- Fixed foot of a small six-axis arm; houses the waist drive. z 0 on the deck, axis vertical.
- Deck: four M8 on a 170 mm square; 6 mm dowels at (60, ±97), standing 10 mm proud.
- Drive: 140 mm flange seated at z 122, 112 mm pilot, six M5 on 128 mm from 15°, one 5 mm pin at 45°. It hangs down to z 19.
- Connector plate, 198 × 3 mm, closes the bottom with its upper face at z 6: M4 at radius 90, at 15°, 135° and 255°.
- The turning shoulder starts at z 146, 208 mm across. Its six screws, on 164 mm from 45° when the waist is turned to 45°, are driven from below.
- A 14 mm stop pin travels at radius 82, reaching down to z 136. Stop it just past ±170°, centred on 30°, against 157 N m.
- Mastering: with the waist at 0°, a two-pin gauge goes into a 3 mm hole in the drum's outside, 4 mm deep at 180° and z 135.5, and into one in the shoulder at z 155.
- 12 a year.

This is a hollow drum with a square foot and one internal floor. Cut from solid it would start as an 18 kg block and end mostly as chips, so it is sand cast in A356 and milled at both ends. Walls are 6 to 9 mm, but 5.3 mm where the connector plate's recess comes nearest the foot's four sides. The outside tapers from about 214 to 208 mm so that it leaves the sand.

The floor, 12 mm thick under the drive's flange, carries the pilot and threads. Six 12 mm holes through it let a key reach the shoulder's screws. Three ribs run down to hold the connector plate, which sits inside the foot.

The stop is a cast lug 12 mm thick at 210°. The pin meets it at about 171° each way. The force is 157 / 0.082 = 1.9 kN, and the lug's root sees under 100 MPa even without help from the wall.

One dowel hole is round. The other becomes a slot pointing at the first, so the pair fixes the angle without fighting over spacing.

The model, in build123d:

```python
"""Base."""

import math
from functools import cache
from types import SimpleNamespace as Sizes
from build123d import *

POSE = dict(J1=45, J2=17.5, J3=119.5, J4=0, J5=-47, J6=0)
STOCK = 2  # machining stock on the castings
CLEAR = {3: 3.4, 4: 4.5, 5: 5.5, 6: 6.6, 8: 9, 10: 11}
WIDE_SLIP = 0.2
REAMED = 0.02
GEAR_25 = Sizes(size=25, ratio=100, od=115, flange=9, pcd=102, screw=4, body=90, depth=27.5, out=21, end=-33.5, bore=29, shaft=35, out_d=76, out_pcd=57,
                out_n=12, out_screw=4, in_d=42, in_pcd=35.5, grams=(1428, 420, 200))
GAUGE_D = 3
GAUGE_L = 4
LARGE = Sizes(name="Large", gear=GEAR_25, flange_d=140, flange=10, pcd=128, screw=5, pilot=112, play=WIDE_SLIP, barrel=102, stator=85, stack=13, gap=63,
              rotor=52, journal=50, bearing=65, shaft_bore=43, shield_pcd=94, brake=84, brake_pcd=76, torque=1.4, tube=(25, 1.5), bush=28, wave_t=0.5)
BASE_R, BASE_H, BASE_WALL, BASE_FOOT, BASE_FOOT_T, BASE_BOLTS, BASE_DOWEL = 104, 144.5, 6, 216, 16, 170, (60, 97)
BASE_SLOT, BASE_SLOT_DEPTH = 8, 11  # the second dowel only clocks the foot, in a slot that points at the first
J1_SEAT = 132
BASE_PLATE_Z = 110
BASE_RIB_R = 90
CONNECTOR_Z = 6
TURNTABLE_PCD = 164
J1_STOP_ANGLE = 30
J1_LUG = (79, 12)
CUT = Mode.SUBTRACT
ACROSS = Plane.YZ  # features along x, placed by (y, z)


def circle_of(count, diameter, start=0.0, about=(0, 0)):
    turns = [math.radians(start + 360 * k / count) for k in range(count)]
    return [(about[0] + diameter / 2 * math.cos(t), about[1] + diameter / 2 * math.sin(t)) for t in turns]


def corners(x, y, about=(0, 0)):
    return [(about[0] + i * x, about[1] + j * y) for i in (-1, 1) for j in (-1, 1)]


def oblong(x0, x1, y0, y1, z=0.0, r=0.0, on=Plane.XY):
    with BuildSketch(on.offset(z)) as shape:
        with Locations(((x0 + x1) / 2, (y0 + y1) / 2)):
            RectangleRounded(x1 - x0, y1 - y0, r) if r else Rectangle(x1 - x0, y1 - y0)
    return shape.sketch


def boss(d, z0, z1, at=((0, 0),), on=Plane.XY, mode=Mode.ADD):
    with BuildSketch(on.offset(z0)) as shape:
        with Locations(*at):
            Circle(d / 2)
    extrude(shape.sketch, amount=z1 - z0, dir=on.z_dir, mode=mode)


def holes(d, z0, z1, at=((0, 0),), on=Plane.XY):
    boss(d, z0, z1, at, on, CUT)


def slots(length, width, z0, z1, at, turn=0, on=Plane.XY):
    with BuildSketch(on.offset(z0)) as shape:
        with Locations(*at):
            SlotOverall(length, width, rotation=turn)
    extrude(shape.sketch, amount=z1 - z0, dir=on.z_dir, mode=CUT)


def spin(*outline, at=(0, 0), on=Plane.XY, mode=Mode.ADD):
    """Revolves (diameter, z) points about the plane's normal; a third number chamfers that corner."""
    points = []
    for k, (d, z, *edge) in enumerate(outline):
        here, beside = Vector(d / 2, z), [Vector(p[0] / 2, p[1]) for p in (outline[k - 1], outline[(k + 1) % len(outline)])]
        points += [here + (p - here).normalized() * edge[0] for p in beside] if edge else [here]
    origin = on.from_local_coords((*at, 0))
    with BuildSketch(Plane(origin, x_dir=on.x_dir, z_dir=-on.y_dir)) as shape:
        Polygon(*[(p.X, p.Y) for p in points], align=None)
    revolve(shape.sketch, Axis(origin, on.z_dir), mode=mode)


def cone(d0, z0, d1, z1, at=(0, 0), on=Plane.XY, mode=Mode.ADD):
    spin((0, z0), (d0, z0), (d1, z1), (0, z1), at=at, on=on, mode=mode)


BASE_RIBS = circle_of(3, 2 * BASE_RIB_R, POSE["J1"] + 90)
BASE_DOWELS = [(BASE_DOWEL[0], -BASE_DOWEL[1]), (BASE_DOWEL[0], BASE_DOWEL[1])]
J1_FACE = J1_SEAT - LARGE.flange


def seat_pin(c, about=(0, 0), turn=0):
    """The dowel that clocks a drive cartridge in its casting."""
    return circle_of(1, c.pcd, 45 + turn, about)


@cache
def base_casting():
    with BuildPart() as cast:
        loft([oblong(-h, h, -h, h, z, h - BASE_BOLTS / 2) for z, h in ((-STOCK, BASE_FOOT / 2 + 0.6), (BASE_FOOT_T, BASE_FOOT / 2))])
        cone(2 * BASE_R + 6, BASE_FOOT_T - 4, 2 * BASE_R, BASE_H + STOCK)
        inside = 2 * (BASE_R - BASE_WALL)
        spin((0, J1_FACE + STOCK), (LARGE.flange_d + 2, J1_FACE + STOCK), (LARGE.flange_d + 10, J1_FACE - 3), (inside - 4, J1_FACE - 3, 3),
             (inside - 2, BASE_H + STOCK), (0, BASE_H + STOCK), mode=CUT)
        spin((0, -STOCK), (inside + 6, -STOCK), (inside, BASE_PLATE_Z, 4), (0, BASE_PLATE_Z), mode=CUT)
        cone(LARGE.pilot - 2 * STOCK - 1, BASE_PLATE_Z - 1, LARGE.pilot - 2 * STOCK - 2, J1_FACE + STOCK + 1, mode=CUT)
        for angle in range(90, 450, 120):  # ribs that carry the connector plate
            rib = Plane.XY.rotated((0, 0, POSE["J1"] + angle))
            loft([oblong(BASE_RIB_R - w, BASE_R - 2, -w, w, z, 4, rib) for z, w in ((CONNECTOR_Z - STOCK, 5.5), (BASE_PLATE_Z + 2, 7.8))])
        (nose, thick), stop = J1_LUG, Plane.XY.rotated((0, 0, J1_STOP_ANGLE + 180))
        loft([oblong(nose + back, BASE_R - 2, -w, w, z, 2, stop) for z, back, w in ((J1_FACE - 4, 0, thick / 2 + 0.7), (BASE_H - 1, 0.7, thick / 2))])
    return cast.part


with BuildPart() as base:
    add(base_casting())
    holes(2 * BASE_FOOT, -STOCK, 0)
    holes(2 * BASE_FOOT, BASE_H, BASE_H + STOCK)
    holes(2 * BASE_R - 2, 0, CONNECTOR_Z)
    holes(LARGE.flange_d + 16, J1_FACE, J1_FACE + STOCK)
    holes(LARGE.pilot, BASE_PLATE_Z - 1, J1_FACE)
    holes(LARGE.screw, BASE_PLATE_Z, J1_FACE, circle_of(6, LARGE.pcd, 15))
    holes(12, BASE_PLATE_Z, J1_FACE, circle_of(6, TURNTABLE_PCD, POSE["J1"]))  # the shoulder's screws go in through these
    holes(4, CONNECTOR_Z, CONNECTOR_Z + 12, BASE_RIBS)
    holes(CLEAR[8], 0, BASE_FOOT_T, corners(BASE_BOLTS / 2, BASE_BOLTS / 2))
    holes(16, BASE_FOOT_T - STOCK, BASE_FOOT_T, corners(BASE_BOLTS / 2, BASE_BOLTS / 2))
    holes(6 + REAMED, 0, BASE_FOOT_T, BASE_DOWELS)
    slots(BASE_SLOT, 6 + REAMED, 0, BASE_SLOT_DEPTH, BASE_DOWELS[1:], 90)
    holes(LARGE.screw - REAMED, BASE_PLATE_Z, J1_FACE, seat_pin(LARGE))
    holes(GAUGE_D + REAMED, -BASE_R - 2, GAUGE_L - BASE_R, [(0, BASE_H - 9)], ACROSS)

result = base.part
```
